Body of a robot's wrist joint, joining motor and gear to the neighbouring link. Datum: where joint axis z (to the output) and branch axis x cross squarely.
- Motor enters from the output end: body 56 mm, flange 70 mm seated at z = 24. The 70 mm gear lies on it; eight M3 screws on a 64 mm circle, the first at 22.5° from x, reach 5.5 mm past the seat.
- A 3 mm pin at x = 32 clocks the motor. Its leads, at 135° from x, need a 12 mm passage.
- A 73.2 mm output disc turns inside from z = 49 to 58.
- Link on the branch: butts at x = 58, 81 mm outside, spigot 66.96 × 9 mm, eight radial M3 screws 4 mm from the face, the first at 22.5° from z, under a 6 mm rubber ring. A 3 mm pin stands 2 mm out of the spigot on the −z side, 3.5 mm from the face, and clocks the link in a notch.
- Cap: 2.5 mm wall, about 82 mm across, on a foam gasket squeezed to 0.8 mm. The housing's rim under it lies on a plane through z = −35 tilted 30°, farther back on the branch side.
- Peak torque 36 N m; damp wiping; 900 a year.

This is a hollow tee with two precise bores. At 900 a year I sand-cast it in A356 on a core, with walls of 4 mm round the motor and 9.5 mm in the branch, then machine the seats and paint the outside.

The gear's bore is 70.04 mm, so motor flange and gear centre in one cut. It ends on a ledge 13 mm thick, which gives the M3 screws more thread than the 5.5 mm they reach. At 36 N m each of the eight screws has to resist only 36 / 0.032 / 8 = 141 N. A 12 mm notch in the ledge falls between two screws and lets the leads through. In front the bore widens to 74 mm, 0.4 mm clear of the turning disc.

The branch mouth is 67 mm across and 9.5 mm deep, with countersunk holes in the floor of a groove 1.5 mm deep, so the rubber ring covers the screw heads. A lip 3.5 mm high stands inside the cap's rim and takes side knocks; the wall behind it grows to 5.6 mm.

The part in CadQuery (millimetres):

```python
"""Wrist housing."""

import math
import cadquery as cq

SEAM_SLOPE = 30  # of the plane in which cap and housing meet
FULLNESS = 2.2  # housings go from a circle to this superellipse
TAPER = 1.5  # of the barrels toward their caps
WALL = 4
CAP_WALL = 2.5
GASKET = 0.8
FIT = 0.04
LEAD_IN = 0.4


class MOUTH:
    """Every seam: a spigot in a mouth, radial M3 screws under a ring."""

    wall = 7
    depth = 9.5
    land = 1
    ring = 6
    groove = 1.5
    screw = 4
    sink = 5.9
    core = 2.5


class PIN:
    """Clocks each spigot in a notch of its mouth, and each motor on its ledge."""

    d = 3
    length = 8
    proud = 2
    play = 0.06
    notch = 5.5


class LIP:
    """Of a housing, inside its cap; the wall is thicker under it."""

    height = 3.5
    wall = 5.6
    root = 2.5
    play = 0.35


class CASE:
    """The motor's case."""

    wall = 3
    flange = 3
    lead_way = 12
    ledge = 13


class SMALL:
    """The wrist's sizes."""

    front = 57.5
    nose = 40.5
    belly = 41.7
    branch = 40.5
    reach = 58
    blend = 9
    seam = 35
    branch_screws = 8
    recess = 74
    gear = 70
    gear_length = 23.5
    gear_circle = 64
    gear_screws = 8
    stator = 50
    lead_angle = 135
    # stations along the axis, from the output back
    out_face = front - 7
    gear_back = out_face - gear_length
    ledge = gear_back - CASE.flange
    case = stator + 2 * CASE.wall
    back = 87


PITCH = {3: 0.5}  # ISO metric coarse
CLEAR = {3: 3.4}

j = SMALL


def sin(degrees):
    return math.sin(math.radians(degrees))


def cos(degrees):
    return math.cos(math.radians(degrees))


def tan(degrees):
    return math.tan(math.radians(degrees))


def superellipse(radius, fullness, angle):
    return radius / (abs(cos(angle)) ** fullness + abs(sin(angle)) ** fullness) ** (1 / fullness)


def closed_curve(points):
    edge = cq.Edge.makeSpline([cq.Vector(*p) for p in points], periodic=True, parameters=list(range(len(points) + 1)))
    return cq.Wire.assembleEdges([edge])


def squircle(radius, fullness, z=0):
    """A section between circle and square."""
    return closed_curve([(superellipse(radius, fullness, a) * cos(a), superellipse(radius, fullness, a) * sin(a), z) for a in range(180, 540, 15)])


def barrel_row(z):
    """Half width and fullness of a barrel at z."""
    along = min(1, (j.front - z) / (j.front + 5))
    return j.nose + (j.belly - j.nose) * (1 - (1 - along) ** 2) - tan(TAPER) * max(0, -z - 5), 2 + (FULLNESS - 2) * along**2 * (3 - 2 * along)


def barrel(wall=0):
    stations = [j.front - (j.front + j.back + 1) * k / 8 for k in range(9)]
    return cq.Workplane(obj=cq.Solid.makeLoft([squircle(barrel_row(z)[0] - wall, barrel_row(z)[1], z) for z in stations]))


def tee():
    """Barrel and branch, blended."""
    branch = cq.Workplane(cq.Plane((0, 0, 0), (0, 0, 1), (1, 0, 0))).circle(j.branch).extrude(j.reach)
    return (
        barrel().union(branch)
        .edges().filter(lambda e: e.geomType() == "BSPLINE" and e.BoundingBox().xmin > 0)
        .fillet(j.blend)
    )


SEAM = cq.Plane(origin=(0, 0, -j.seam), xDir=(cos(SEAM_SLOPE), 0, -sin(SEAM_SLOPE)), normal=(sin(SEAM_SLOPE), 0, cos(SEAM_SLOPE)))


def above_seam(offset):
    """All the room in front of the seam's plane."""
    return cq.Workplane(SEAM).workplane(offset=offset).rect(400, 400).extrude(200)


def seam_outline(inset, lift, shorter=0):
    """The barrel, less inset, where it is cut lift behind the seam; as it lies in the seam's plane."""
    points = []
    for angle in range(180, 540, 15):
        z = -j.seam
        for _ in range(3):
            radius = superellipse(barrel_row(z)[0] - inset, FULLNESS, angle)
            z = -j.seam - lift / cos(SEAM_SLOPE) - tan(SEAM_SLOPE) * radius * cos(angle)
        points.append(((radius / cos(SEAM_SLOPE) - shorter) * cos(angle) + lift * tan(SEAM_SLOPE), radius * sin(angle), 0))
    return closed_curve(points)


def lip_outline():
    """The lip stands square on the seam, and the cap's wall slopes past it."""
    return seam_outline(CAP_WALL + LIP.play, (LIP.height + GASKET) / 2, (LIP.height - GASKET) / 2 * tan(SEAM_SLOPE))


def housing_room():
    """The cored room behind the gear's ledge and in the branch."""
    gear_seat = j.ledge - CASE.ledge - 0.5
    branch = (
        cq.Workplane("YZ").circle(j.branch - MOUTH.wall - MOUTH.core).extrude(j.reach + 1)
        .cut(cq.Workplane("XY", origin=(0, 0, gear_seat)).circle(j.gear / 2 + WALL).extrude(j.front - gear_seat))  # the gear's seat stays whole
    )
    front = above_seam(LIP.root)
    wide = barrel(WALL).intersect(front)
    behind_ledge = cq.Workplane("XY", origin=(0, 0, j.ledge - CASE.ledge)).rect(200, 200).extrude(-200)
    return barrel(LIP.wall).cut(front).union(wide).intersect(behind_ledge).union(branch)


def cut_mouth(part):
    """Spigot bore, ring groove and sunk screw holes."""
    bore = j.branch - MOUTH.wall
    floor = j.branch - MOUTH.groove
    part = part.cut(
        cq.Workplane("XY", origin=(j.reach, 0, 0))
        .polyline([(1, 0), (1, bore + LEAD_IN + 1), (-LEAD_IN, bore), (-MOUTH.depth, bore), (-MOUTH.depth, 0)]).close()
        .revolve(360, (0, 0, 0), (1, 0, 0))
    )
    part = part.cut(
        cq.Workplane("YZ", origin=(j.reach - MOUTH.land - MOUTH.ring, 0, 0))
        .circle(j.branch + 3).circle(floor).extrude(MOUTH.ring)
    )
    top = floor + 0.02
    screw = (
        cq.Workplane("XZ", origin=(j.reach - MOUTH.screw, 0, 0))
        .polyline([(0, top), (MOUTH.sink / 2, top), (CLEAR[3] / 2, top - (MOUTH.sink - CLEAR[3]) / 2),
                   (CLEAR[3] / 2, top - MOUTH.wall), (0, top - MOUTH.wall)]).close()
        .revolve(360, (0, 0, 0), (0, 1, 0))
    )
    for k in range(j.branch_screws):
        part = part.cut(screw.rotate((0, 0, 0), (1, 0, 0), (180 + 360 * k) / j.branch_screws))
    notch = (
        cq.Workplane("YZ", origin=(j.reach + 0.5, 0, -bore))
        .slot2D(2 * PIN.proud + PIN.d + PIN.play, PIN.d + PIN.play, 90).extrude(-PIN.notch - 0.5)
    )
    return part.cut(notch)


seat, back = j.gear / 2 + FIT / 2, j.ledge - CASE.ledge - 1

part = tee().intersect(above_seam(-LIP.height)).cut(housing_room())

# the lip
around_lip = cq.Solid.extrudeLinear(
    cq.Wire.makeCircle(2 * j.belly, cq.Vector(0, 0, 0), cq.Vector(0, 0, 1)), [lip_outline()], cq.Vector(0, 0, -LIP.height - 1)
)
part = part.cut(cq.Workplane(obj=around_lip.moved(SEAM.location)))

# the seats of gear and motor
part = part.cut(
    cq.Workplane("XZ")
    .polyline([(0, j.front), (j.recess / 2, j.front), (j.recess / 2, j.front - 10), (seat + LEAD_IN, j.front - 10), (seat, j.front - 10 - LEAD_IN), (seat, j.ledge),
               (j.case / 2 + 0.5, j.ledge), (j.case / 2 + 0.5, back), (0, back)]).close()
    .revolve(360, (0, 0, 0), (0, 1, 0))
)

# blind threads, with the core hole three pitches deeper
ledge = cq.Workplane("XY", origin=(0, 0, j.ledge))
for diameter, depth in ((3, 9), (3 - PITCH[3], 9 + 3 * PITCH[3])):
    part = part.cut(ledge.polarArray(j.gear_circle / 2, 180 / j.gear_screws, 360, j.gear_screws).circle(diameter / 2).extrude(-depth))

part = part.cut(ledge.center(j.gear_circle / 2, 0).circle(PIN.d / 2).extrude(-PIN.length))

# the notch in the ledge through which the motor's leads pass as it goes in
lead_radius = j.case / 2 + 3.5 - CASE.lead_way / 2
part = part.cut(
    cq.Workplane("XY", origin=(lead_radius * cos(j.lead_angle), lead_radius * sin(j.lead_angle), j.ledge))
    .circle(CASE.lead_way / 2).extrude(-CASE.ledge - 1)
)

result = cut_mouth(part)
```
